At each end of a lifting fork, a block carries the lifting screw's journal and the inner ends of two pins on which the scissor arms turn.

Datum: the point where screw axis and pin axis cross at right angles.
- Journal: 17 mm, in a pressed needle bearing of 23 mm outside and 12 mm length.
- At the fork's tip, thrust washers, 30 mm outside, bear on both end faces, 18 mm either way along the screw.
- Pins: 15 mm, one from each side, ending 12.5 mm from the screw axis. An M5 screw from above locks each, 18 mm out.
- Seat: a milled floor 16.5 mm below the axis. M6 screws come up at ±16 mm across and ±11 mm along.
- Each pin presses with 2.2 kN along the screw.
- Rollers turn beside it from 23.5 mm out; 35 mm are free above the axis at the fork's tip. At its root only 18.5 mm are: there the lift motor's bracket reaches over the outer 10 mm of the block.
- Yearly: 1,200.

Two bores that cross at one point call for a solid block, machined to size. I mill it from C45 bar, which holds threads well, and blacken it. A pin's 2.2 kN on 15 x 10.5 mm of bore is only 14 MPa, so hardening isn't needed.

The block is 46 mm wide, which leaves 0.5 mm to each roller, and 36 mm long between the thrust faces. It rises 17 mm above the axis, which keeps it 1.5 mm below the motor's bracket. That leaves 9.5 mm of thread over each pin for its lock screw.

The needle bearing's seat is bored to 22.96 mm from the outer face, for a press fit. The rest of the screw's way is 18 mm, clear of the journal. The pins stop 1 mm short of the bearing.

Four M6 threads, 12 mm deep, stand in the corners. Their core holes pass the pin bore by 1.2 mm, so pin seats and threads are made in one jig.

The model, in CadQuery:

```python
"""Bearing block. z lies along the ball screw, from the inner face; y is up."""

import cadquery as cq

SIDES = (1, -1)  # right, left
TIGHT = 0.04  # off the bore in a press fit
LEAD_IN = 0.5
TRAY_UNDER = 6
TRAY_FLOOR_T = 8
TRAY_FLOOR = TRAY_UNDER + TRAY_FLOOR_T
SEAT_DEPTH = 0.5
PIVOT_V = 403
SCREW_Z = 30
PIN_D = 15
JOURNAL_D = 17
NEEDLE = (23, 12)
NEEDLE_SEAT = NEEDLE[0] - TIGHT  # bored
BLOCK_U, BLOCK_V, BLOCK_TOP, PIN_LOCK_U = 23, (385, 421), 47, 18
BLOCK_SCREWS = [(k * 16, v) for v in (392, 414) for k in SIDES]

length, low, high = BLOCK_V[1] - BLOCK_V[0], TRAY_FLOOR - SEAT_DEPTH - SCREW_Z, BLOCK_TOP - SCREW_Z
pin = PIVOT_V - BLOCK_V[0]
feet = [(u, v - BLOCK_V[0]) for u, v in BLOCK_SCREWS]

piece = (
    cq.Workplane("XY")
    .center(0, (low + high) / 2)
    .rect(2 * BLOCK_U, high - low)
    .extrude(length)
    .edges("|Z")
    .fillet(1)
)

# journal bore and needle bearing seat
piece = piece.faces(">Z").workplane(origin=(0, 0, 0)).hole(JOURNAL_D + 1)
piece = (
    piece.faces(">Z")
    .workplane(origin=(0, 0, 0))
    .cskHole(NEEDLE_SEAT, NEEDLE_SEAT + 2 * LEAD_IN, 90, depth=NEEDLE[1] + 0.5)
)

# pivot pin bore, with a lead-in at both ends
piece = piece.faces(">X").workplane(origin=(0, 0, pin)).hole(PIN_D, 2 * BLOCK_U)
piece = piece.faces("<X or >X").edges("%CIRCLE").chamfer(LEAD_IN)

# pin locks
piece = (
    piece.faces(">Y")
    .workplane(origin=(0, 0, pin))
    .pushPoints([(e * PIN_LOCK_U, 0) for e in SIDES])
    .hole(5, high)
)

# block screws, from below
piece = (
    piece.faces("<Y")
    .workplane(origin=(0, 0, 0))
    .pushPoints(feet)
    .cboreHole(5, 6, 12, depth=14.5)
)

result = piece
```
